Design the rear half of a drone's camera ball, which the user tilts by hand from level to 90° down. 100,000 are needed a year. Datum: the ball's centre, on the tilt axis, camera level.

- The front half is a hollow 14.6 mm radius ball, cut flat 11.5 mm to each side, with its rim on the datum plane. It carries half of each 3.0 mm trunnion and half of each 6 mm ring shoulder.
- It has two bosses with 1.1 mm pilot holes, 10.7 mm from the centre, 38° above the tilt axis on the drone's left and 38° below it on the right; each ends in a 3.0 mm spigot, 0.5 mm high.
- Cradle faces stand 12.25 mm to each side and take 3.0 mm trunnions; backing faces stand at 13.6 mm. Rubber rings of 1 mm cord run between ball and cradles.
- Stops for the tilt: ledges 1.7 mm below the axis, from 14.9 mm back and 7.1 mm out; and a rib 1.7 mm ahead of the axis, from 15.1 mm up, 9.3 mm to each side.
- The camera's ribbon leaves straight back. It is 6 mm wide, with a 12.5 mm end.

Three things shape this half: it completes the trunnions, it must stop the tilt, and it must let a ribbon through that doesn't turn with it.

It is an ABS shell with a 1.1 mm wall, injection moulded and parted at its rim, so each trunnion is split lengthwise and needs no slide. The 6 mm shoulders seat the rubber rings, which the 0.75 mm gap to the cradles squeezes by a quarter.

Two horns, 8.3 mm from the middle, reach 16.7 mm from the centre. They are 3.4 mm high, so the same pair lands on the ledges when level and on the upper rib at 90°. Between them a window 8 mm wide runs from 3 mm above the axis to 12.3 mm below, because the ribbon moves toward the ball's underside as the camera tips down. Its 15.3 mm length also passes the ribbon's wide end on edge.

The front's spigots sit in 3.1 mm recesses and locate the halves. Two 1.4 mm screws, sunk in wells, close them.

The model, in CadQuery:

```python
"""Camera back. The origin is the ball's centre; with the camera level, z points to the drone's tail, y down and x to the drone's left."""

import math
import cadquery as cq

WALL = 1.1
DRAFT = 0.7
PLAY = 0.1
CLEAR_D = 1.6
BOSS_D = 3.4
WELL_D = 3.2
RING_GAP = 0.75
BALL_R = 14.6
BALL_FLAT = 11.5
AXLE_D = 3.0
AXLE_END = 13.35
CRADLE_X = BALL_FLAT + RING_GAP
BALL_RING_D = 6  # of the shoulder that a friction ring is stretched on
HORN_X, HORN, HORN_END = 8.3, (1.4, 3.4), 16.7  # two horns on the back stop the tilt
RIBBON_WINDOW = (-4.0, 4.0, -3.0, 12.3)  # lets the ball turn round the ribbon's 6 wide neck, and passes its 12.5 wide end on edge
BALL_SCREW_R, BALL_SCREW_ANGLES = 10.7, (38, 218)


def lean(height, draft=DRAFT):
    return height * math.tan(math.radians(draft))


def polar(r, angle):
    return r * math.cos(math.radians(angle)), r * math.sin(math.radians(angle))


def half_ball(wall):
    sides = cq.Workplane("XY").rect(2 * (BALL_FLAT - wall), 3 * BALL_R).extrude(BALL_R + 1, taper=DRAFT)
    return cq.Workplane("XY").sphere(BALL_R - wall).intersect(sides)


def axle(d, end, tip):
    """A round bar across the ball, with a lead-in chamfer of tip at its ends."""
    return cq.Workplane("YZ").circle(d / 2).extrude(end, both=True).faces("<X or >X").chamfer(tip)


def ball_boss(angle, half):
    """A screw's boss, which runs out into the ball's wall."""
    inner = BALL_SCREW_R - half
    plan = (
        cq.Sketch()
        .push([((inner + BALL_R) / 2, 0)])
        .rect(BALL_R - inner, 2 * half)
        .reset()
        .vertices("<X")
        .fillet(half - 0.1)
    )
    plane = cq.Plane(origin=(0, 0, BALL_R), xDir=(*polar(1, angle), 0), normal=(0, 0, -1))
    return cq.Workplane(plane).placeSketch(plan).extrude(BALL_R, taper=0.5)


def make_camera_back():
    seat = 0.5 + WALL
    screws = [polar(BALL_SCREW_R, -angle) for angle in BALL_SCREW_ANGLES]

    room = half_ball(WALL)
    for angle in BALL_SCREW_ANGLES:
        room = room.cut(ball_boss(-angle, 2.7))

    horns = (
        cq.Workplane("XY", origin=(0, 0, BALL_R - 4))
        .pushPoints([(HORN_X, 0), (-HORN_X, 0)])
        .rect(HORN[0] + 0.1, HORN[1] + 0.1)
        .extrude(HORN_END - (BALL_R - 4), taper=DRAFT)
    )

    x0, x1, y0, y1 = RIBBON_WINDOW
    window = (
        cq.Workplane("XY", origin=((x0 + x1) / 2, (y0 + y1) / 2, 1))
        .placeSketch(cq.Sketch().rect(x1 - x0, y1 - y0).vertices().fillet(1.5))
        .extrude(BALL_R - 1, taper=DRAFT)
    )

    part = (
        half_ball(0)
        .union(axle(AXLE_D, AXLE_END, 0.2))
        .union(axle(BALL_RING_D, CRADLE_X - 0.15, 0.15))
        .cut(cq.Workplane("XY").box(40, 40, 5).translate((0, 0, -2.5)))
        .union(horns)
        .cut(room)
        .cut(window)
    )

    well_r, well_depth = (WELL_D + 0.1) / 2, BALL_R - seat
    for x, y in screws:
        part = part.cut(
            cq.Workplane(obj=cq.Solid.makeCone(well_r - lean(well_depth), well_r, well_depth, cq.Vector(x, y, seat)))
        )
    part = part.cut(cq.Workplane("XY").pushPoints(screws).circle((BOSS_D - 0.4 + PLAY) / 2).extrude(0.5))
    part = part.cut(cq.Workplane("XY").pushPoints(screws).circle(CLEAR_D / 2).extrude(seat))
    return part


result = make_camera_back()
```
